This is the output shaft of a direct-drive servo motor: 10 N m, 250 rpm, and 1,560 N in any direction at its front face. From that face (datum, depths rearward) the customer's link needs a 50 mm pilot, eight M5 threads on a 40 mm circle and a 27 mm bore. A 50 × 65 × 7 mm bearing lies at 7.5 to 14.5 mm and must pass thrust both ways; a cover lip of 50.6 mm bore surrounds the shaft from 3.5 to 5 mm. The rotor seats at 14.5 mm on a 31 mm pilot, with four M4 screws and a 2 mm dowel on a 40 mm circle. A 25 × 37 × 7 mm bearing lies at 45 to 52 mm. A disc 27 mm across and 3 mm thick closes the bore at 32.5 mm, and a 12 mm rod passes from it out of the rear. Yearly need: 400.

Customers will undo the M5 joint again and again, so the hub is 7075-T6, whose threads wear less than those of a softer alloy. Both bearing journals and both pilots are turned in one chucking and run true to each other.

A collar of 53 mm, 1.8 mm thick, bears on the front bearing's inner ring. The rotor's screws draw the ring against it, so thrust passes both ways. M5 and M4 holes share one circle and overlap in depth; set 22.5° apart, they keep over 3 mm of metal between them.

Behind the rotor only the rear bearing's share is left, 460 N. The tube can be thin: 30 mm outside and 27 mm inside, or 1.35 mm of wall at the bore's fine grooves. Bending there is 460 × 30.5 / 833 = 17 MPa. The bore narrows to 25 mm to form a ledge for the disc, then to 21 mm under the rear bearing.

The model, in build123d:

```python
"""Hub. Hollow output shaft with the flange. The screws of the rotor's bell draw the front bearing against its collar.

z = 0 is the hub's rear end and z = 52 its front face, so a depth from the front face is 52 - z.
The Z_... constants count from the motor's rear face, 3.5 mm behind the hub's rear end.
"""

from math import cos, radians, sin, tan
from build123d import *

LEAD_IN, EDGE = 0.5, 0.3  # chamfers at seats, and at small edges
SLIP = 0.04
K5 = 0.01
PITCH = {2: 0.4, 2.5: 0.45, 4: 0.7, 5: 0.8, 6: 1}
DOWEL, DOWEL_L, DOWEL_PROUD, DOWEL_ROOM = 2, 6, 2, 0.5  # ISO 2338 m6: it keys the rotor's bell to the hub
DOWEL_SEAT = DOWEL_L - DOWEL_PROUD
DOWEL_CORE = 1.85
DOWEL_DRILL = 5.5
Z_FLANGE = 55.5
Z_FLOOR = 23
FRONT_BORE = 50
BEARING_W = 7
REAR_BORE = 25
FLOOR_T, SPRING_GAP, Z_FRONT_BEARING, NIP = 2, 1.5, 41, 0.04  # the front bearing stands proud of both its seats by the nip
Z_REAR_BEARING, Z_SHOULDER = FLOOR_T + SPRING_GAP, Z_FRONT_BEARING + BEARING_W - NIP
BELL_PILOT = 31
BELL_PLATE_T = 3
BELL_SCREW = 4
BELL_SCREW_N = 4
BELL_THREAD = 8.2
BELL_DRILL = 9.5
BELL_SCREW_ANGLE, BELL_DOWEL_ANGLE = 22.5, 67.5  # on the flange's circle, between its holes
FLANGE, FLANGE_N, FLANGE_PCD, FLANGE_MOUTH, BORE_D, BORE_CHAMFER = 5, 8, 40, 6, 27, 1
RILLS, RILL_FIRST, RILL_PITCH, RILL_W, RILL_DEPTH = 29, 3, 1, 0.5, 0.15  # fine grooves in the bore
FLANGE_THREAD, FLANGE_DRILL = 8, 10
HUB_COLLAR_D, HUB_COLLAR_H, HUB_TUBE_D, HUB_SHOULDER_D, HUB_SHOULDER_H = 53, 1.8, 30, 28, 6
HUB_NECK_BORE, HUB_REAR_BORE, HUB_REAR_L = 25, 21, 9
HUB_L = Z_FLANGE - Z_REAR_BEARING
CARRIER_H = 3


def polar(radius, angle):
    return radius * cos(radians(angle)), radius * sin(radians(angle))


def spigot(d, start, end, chamfer=LEAD_IN):
    """An outside diameter with its lead-in at start."""
    return [(d / 2 - chamfer, start), (d / 2, start + (chamfer if end > start else -chamfer)), (d / 2, end)]


def bore(d, start, end, chamfer=LEAD_IN):
    """An inside diameter with its lead-in at start."""
    return [(d / 2 + chamfer, start), *spigot(d, start, end, chamfer)[1:]]


def plain(d, start, end):
    return [(d / 2, start), (d / 2, end)]


HUB_SEAT, HUB_COLLAR, HUB_FLOOR = (z - Z_REAR_BEARING for z in (Z_FRONT_BEARING, Z_SHOULDER, Z_FLOOR))
HUB_PILOT, HUB_NECK = HUB_SEAT - BELL_PLATE_T - LEAD_IN, BEARING_W + HUB_SHOULDER_H
HUB_FRONT = [*spigot(FRONT_BORE - SLIP / 2, HUB_L, HUB_COLLAR + HUB_COLLAR_H, EDGE), (HUB_COLLAR_D / 2, HUB_COLLAR + HUB_COLLAR_H)]  # pilot 50 h7
HUB_REAR = [*spigot(REAR_BORE + K5, 0, BEARING_W), *plain(HUB_SHOULDER_D, BEARING_W, HUB_NECK), *plain(HUB_TUBE_D, HUB_NECK + 1, HUB_PILOT),
            *plain(BELL_PILOT - SLIP, HUB_PILOT + LEAD_IN, HUB_SEAT), *spigot(FRONT_BORE, HUB_SEAT, HUB_COLLAR),
            *plain(HUB_COLLAR_D, HUB_COLLAR, HUB_COLLAR + HUB_COLLAR_H)]
HUB_FRONT_BORE = [*bore(BORE_D, HUB_L, HUB_FLOOR - CARRIER_H, BORE_CHAMFER), *plain(HUB_NECK_BORE, HUB_FLOOR - CARRIER_H, HUB_REAR_L), (HUB_REAR_BORE / 2, HUB_REAR_L)]
RILL_AT = [HUB_L - RILL_FIRST - RILL_PITCH * k for k in range(RILLS)]


def half_section(front, rear, rear_bore, front_bore=()):
    """The face that the four contours of a turned piece enclose."""
    points = dict.fromkeys((round(r, 4), round(z, 4)) for r, z in (*rear, *front[::-1], *front_bore, *rear_bore[::-1]))
    with BuildSketch(Plane.XZ) as section:
        Polygon(*points, align=None)
    return section.sketch


def blind_hole(d, depth, core, drilled, mouth):
    """A tapped or reamed hole below z = 0, with its chamfer and the drill's point."""
    with BuildPart() as hole:
        with BuildSketch(Plane.XZ):
            Polygon((0, 0), *bore(d, 0, -depth, (mouth - d) / 2), *plain(core, -depth, -drilled), (0, -drilled - core / 2 * tan(radians(20))), align=None)
        revolve(axis=Axis.Z)
    return hole.part


def tapped_hole(d, thread, drilled, mouth=None):
    return blind_hole(d, thread, d - PITCH[d], drilled, mouth or d + EDGE)


def dowel_hole():
    """Reamed H7."""
    return blind_hole(DOWEL, DOWEL_SEAT + DOWEL_ROOM, DOWEL_CORE, DOWEL_DRILL, DOWEL + EDGE)


section = half_section(HUB_FRONT, HUB_REAR, bore(HUB_REAR_BORE, 0, HUB_REAR_L, EDGE), HUB_FRONT_BORE)
flange_hole, bell_hole, pin_hole = tapped_hole(FLANGE, FLANGE_THREAD, FLANGE_DRILL, FLANGE_MOUTH), tapped_hole(BELL_SCREW, BELL_THREAD, BELL_DRILL), dowel_hole()
with BuildPart() as hub:
    revolve(section, Axis.Z)
    with BuildSketch(Plane.XZ):  # fine grooves
        with Locations(*[(BORE_D / 2, z) for z in RILL_AT]):
            Rectangle(2 * RILL_DEPTH, RILL_W)
    revolve(axis=Axis.Z, mode=Mode.SUBTRACT)
    with Locations((0, 0, HUB_L)), PolarLocations(FLANGE_PCD / 2, FLANGE_N):
        add(flange_hole, mode=Mode.SUBTRACT)
    with Locations(Pos(0, 0, HUB_SEAT) * Rot(180, 0, 0)):
        with PolarLocations(FLANGE_PCD / 2, BELL_SCREW_N, -BELL_SCREW_ANGLE):
            add(bell_hole, mode=Mode.SUBTRACT)
        with Locations(polar(FLANGE_PCD / 2, -BELL_DOWEL_ANGLE)):
            add(pin_hole, mode=Mode.SUBTRACT)

result = hub.part
```
